The bridge closes a pipette's counter from above, clicks once per microlitre and locks the setting. Datum: main axis, heights from its seat, angles from the front; mm.

- Three frame pegs, 1.5, radius 7.75, at 75°, 146°, 254°; heads 2.5 wide, top at 2.8.
- Drive sleeve: neck 7.2 passes through. Ten lobes, radius 0.9 on a 4.4 radius circle, heights −19 to −16.1. Rest positions at 108° and 288°.
- Lock collar: foot at 5 when free, 3 when locked; ten notches, 1.8 wide, 1.9 deep, every 36°. Its grooves (radius 6.7) and ridge (7.1) pass height 11.3; tube radius 7.4. Both positions must hold, and it must not pull out.
- Axle ends: 2 at x 12, height 1.6; 1 at (6.1, 4.95), height 1.45. On them, the top wheel's hub ends at −0.3 and the top pinion's at −2.55.
- Ejector spring, 4 inside, stands at (14.3, 1.6), height 3.
- Ejector rod, 2.5, passes at (7.35, −6.6) and sinks 8; at rest its crank toward (13.3, −3) starts at height 8.3.
- Grip, inside: radius 9.3 round the main axis at the back, 7.3 round x 11.5 at the front. The window plate's hook reaches in to x 17.4.
- Setting torque: 40 N·mm at most.
- Steam, 121 °C. 50,000 a year.

Springs, lock and bearing in one moulding need a plastic that stays springy after steam: PEI.

Two click arms hang 18.5 mm down beside the lobes, tapering from 2.2 to 1.7 mm. A lobe bends them 0.85 mm. The strain is at most 1.5 × 2.2 × 0.85 / 17.2² = 0.95%, about 30 MPa. Between lobes only 0.1 mm remains, so steam cannot set them much.

Two upright fingers, 1.3 mm thick at the root, carry beads at radius 6.75. The collar's ridge bends them 0.35 mm. Their square undersides overlap the tube by 0.65 mm and stop the pull.

Four dogs, 1.6 mm wide and 1.7 mm high, fill the notches when locked and clear the collar by 0.3 mm when free. Their points steer them in.

The plate is 3 mm thick. Radial slots centre it on the pegs, and a 10 mm post guides the spring. Openings over the click noses and under the beads let the mould form both without slides.

The part in CadQuery (millimetres):

```python
"""Bridge. The part's heights count from its seat, but DECK, BRIDGE, DETENT_H and the like count from the handle's foot, 78.7 lower."""

from math import acos, cos, radians, sin, tan
import cadquery as cq

DRAFT = 0.6
SLOPE = tan(radians(DRAFT))
LOCK_LIFT = 2
BACK_R = 11
HIGH_FRONT = (11.5, 9.5)
FLOOR = 10.5
FLOOR_T = 2
APRON_WALL = 2.2
DECK = 56.5
NECK_R = 3.6
END_FLOAT = 0.3
GEAR_M = 0.5
GEAR_TEETH = 24
GEAR_T = 2.2
JOURNAL = 1.5
CARRY_M = 0.55
CARRY_TEETH = 20
PINION_TEETH = 8
PINION_ANGLE = 140
BAND_T = 2.5
WHEEL_PITCH = 6.5
CARRY_T = 1.3
PINION_GAP = 0.45
HUB_TOP = WHEEL_PITCH - CARRY_T
COUNTER = cq.Vector(GEAR_M * GEAR_TEETH, 0, 0)
PINION = COUNTER + cq.Vector(cos(radians(PINION_ANGLE)), sin(radians(PINION_ANGLE)), 0) * (CARRY_M * (CARRY_TEETH + PINION_TEETH) / 2)
DRUM_LOW = DECK + JOURNAL + GEAR_T
PINION_LOW = DRUM_LOW + BAND_T + PINION_GAP
AXLE_D = 2
AXLE_L = 26
AXLE_LOW = 54.3
AXLE_ROOM = 0.7
PINION_AXLE_D, PINION_AXLE_L, PINION_AXLE_LOW, PINION_BOSS_D = 1, 20, PINION_LOW - 3, 3.2
BRIDGE, BRIDGE_T = DRUM_LOW + 2 * WHEEL_PITCH + HUB_TOP + END_FLOAT, 3
BRIDGE_TOP = BRIDGE + BRIDGE_T
PEG_D = 1.5
STAKE_D = 2.5
STAKE_T = 0.7
PEG_CIRCLE, PEGS = 7.75, (75, 146, 254)
STAKE_LOW = BRIDGE_TOP - STAKE_T - 0.2
NOSE_CIRCLE, NOSE_R, NOSE_L, NOSE_LEAD = 5.55, 1.1, 2.6, 0.4
CLICK_ARMS = {"far click": 108, "near click": 288}
CLICK_ARM = [(0, 5.8, 2.2, 4.2), (-18.5, 5.6, 1.7, 3.8)]  # height on the bridge, inner face, thickness, width
FINGERS, FINGER_R, FINGER_W, FINGER_T = {"front finger": 0, "back finger": 180}, 7.55, 3.5, 1.3
DETENT_H = 90
GROOVE_R = 6.7
DOGS, DOG_W, DOG_H, DOG_POINT = (36, 108, 216, 288), 1.6, LOCK_LIFT - 0.3, 0.5
EJECTOR_D = 2.5
ROD_SIDE = (7.35, -6.6)
SPRING_PEG = (14.3, 1.6)


def around(body, angles):
    """Copies of a body, turned about the z axis."""
    return cq.Workplane().newObject([body.rotate((0, 0, 0), (0, 0, 1), a).val() for a in angles])


def post(x, y, d, h0, h1):
    """A drafted pin or hole, d across at h0 and narrowing toward h1."""
    length = abs(h1 - h0)
    return cq.Workplane(obj=cq.Solid.makeCone(d / 2, d / 2 - SLOPE * length, length, cq.Vector(x, y, h0), cq.Vector(0, 0, h1 - h0)))


def oval(back_r, x, front_r, back_x=0):
    """A circle at back_x and one at x, with their tangents."""
    a = acos((back_r - front_r) / (x - back_x))
    back, front = (back_x + back_r * cos(a), back_r * sin(a)), (x + front_r * cos(a), front_r * sin(a))
    return (
        cq.Workplane("XY")
        .moveTo(*back)
        .threePointArc((back_x - back_r, 0), (back[0], -back[1]))
        .lineTo(front[0], -front[1])
        .threePointArc((x + front_r, 0), front)
        .close()
    )


def handle_wall(h):
    return 2.3 - 0.009 * (h - FLOOR - FLOOR_T)


def deck_plate(h, notch, thickness):
    """The inside of the grip at h, with a side notch for the ejector rod."""
    rod_notch = (
        cq.Workplane("XY", origin=(ROD_SIDE[0] + notch / 2, ROD_SIDE[1] - 1 + notch / 4, 0))
        .rect(EJECTOR_D + 0.4 + notch, EJECTOR_D + 2.4 + notch / 2)
        .extrude(thickness)
        .edges("|Z")
        .fillet(1.4)
    )
    return (
        oval(BACK_R - handle_wall(h) - 0.1, HIGH_FRONT[0], HIGH_FRONT[1] - APRON_WALL - 0.1)
        .extrude(thickness)
        .cut(rod_notch)
    )


def peg_slot(d, h):
    """A radial slot, d wide, from h up."""
    return cq.Workplane("XY", origin=(PEG_CIRCLE + 1, 0, h)).slot2D(2 + d, d).extrude(BRIDGE_T)


def finger():
    """A spring finger beside the collar; its bead holds either position, and the bead's square underside stops the pull."""
    bead, tip = DETENT_H - BRIDGE, GROOVE_R + 0.05
    sides = cq.Workplane("XY", origin=(0, 0, BRIDGE_T)).rect(30, FINGER_W).extrude(bead, taper=DRAFT)
    return (
        cq.Workplane("XZ")
        .polyline([(FINGER_R, BRIDGE_T), (FINGER_R + FINGER_T, BRIDGE_T), (FINGER_R + 0.8, bead + 1.8), (FINGER_R, bead + 1.8),
                   (tip, bead + 0.4), (tip, bead), (FINGER_R - 0.08, bead)])
        .close()
        .extrude(FINGER_W / 2, both=True)
        .intersect(sides)
    )


def click_arm():
    """A long leaf that hangs from the bridge, drawn free. A lobe bends it 0.85; in a click it is bent only 0.1, so that steam can't set it."""
    leaf = cq.Workplane("XY").placeSketch(
        *[cq.Sketch().rect(thickness, width).moved(cq.Location((x + thickness / 2, 0, h))) for h, x, thickness, width in CLICK_ARM]
    ).loft()
    return (
        cq.Workplane("XY", origin=(NOSE_CIRCLE, 0, CLICK_ARM[1][0]))
        .circle(NOSE_R)
        .extrude(NOSE_L)
        .faces("<Z")
        .edges()
        .chamfer(NOSE_LEAD)
        .union(leaf)
    )


boss = PINION_LOW + 2 * WHEEL_PITCH + END_FLOAT - BRIDGE
bridge = (
    deck_plate(BRIDGE, 3.6, BRIDGE_T)
    .moveTo(20, 0).rect(6, 12).cutThruAll()  # clear of the window plate's hook
    .moveTo(0, 0).circle(NECK_R + 0.1).cutThruAll()
    .pushPoints([(FINGER_R - 0.6, 0), (0.6 - FINGER_R, 0)]).rect(1.2, FINGER_W).cutThruAll()  # windows under the beads
    .transformed(rotate=(0, 0, CLICK_ARMS["far click"]))
    .rect(2 * CLICK_ARM[0][1], CLICK_ARM[0][3]).cutThruAll()  # windows over the noses
    .cut(around(peg_slot(PEG_D + 0.1, 0), PEGS))  # three radial slots centre it on the frame's pegs
    .cut(around(peg_slot(STAKE_D + 1, STAKE_LOW - BRIDGE), PEGS))  # room for the staked heads
    .union(around(finger(), FINGERS.values()))
    .union(around(click_arm(), CLICK_ARMS.values()))
)

dog = (  # pointed dogs of the lock
    cq.Workplane("YZ", origin=(CLICK_ARM[0][1], 0, BRIDGE_T))
    .polyline([(-DOG_W / 2, 0), (DOG_W / 2, 0), (DOG_W / 2, DOG_H - DOG_POINT), (DOG_W / 2 - DOG_POINT, DOG_H),
               (DOG_POINT - DOG_W / 2, DOG_H), (-DOG_W / 2, DOG_H - DOG_POINT)])
    .close()
    .extrude(1.6)
)
bridge = (
    bridge.union(around(dog, DOGS))
    .union(post(*SPRING_PEG, 3.6, BRIDGE_T, BRIDGE_T + 10))
    .cut(post(*SPRING_PEG, 1.5, 0, BRIDGE_T + 1))
    .union(post(PINION.x, PINION.y, PINION_BOSS_D, 0, boss))
)
for at, d, mouth, end in ((COUNTER, AXLE_D, 0, AXLE_LOW + AXLE_L), (PINION, PINION_AXLE_D, boss, PINION_AXLE_LOW + PINION_AXLE_L)):
    below = cq.Workplane(cq.Plane(origin=(at.x, at.y, mouth), xDir=(1, 0, 0), normal=(0, 0, -1)))
    bridge = (
        bridge.copyWorkplane(below)
        .pushPoints([(0, 0)])
        .cskHole(d + 0.04, d + 0.7, 90, end + AXLE_ROOM - BRIDGE - mouth)
    )

result = bridge
```
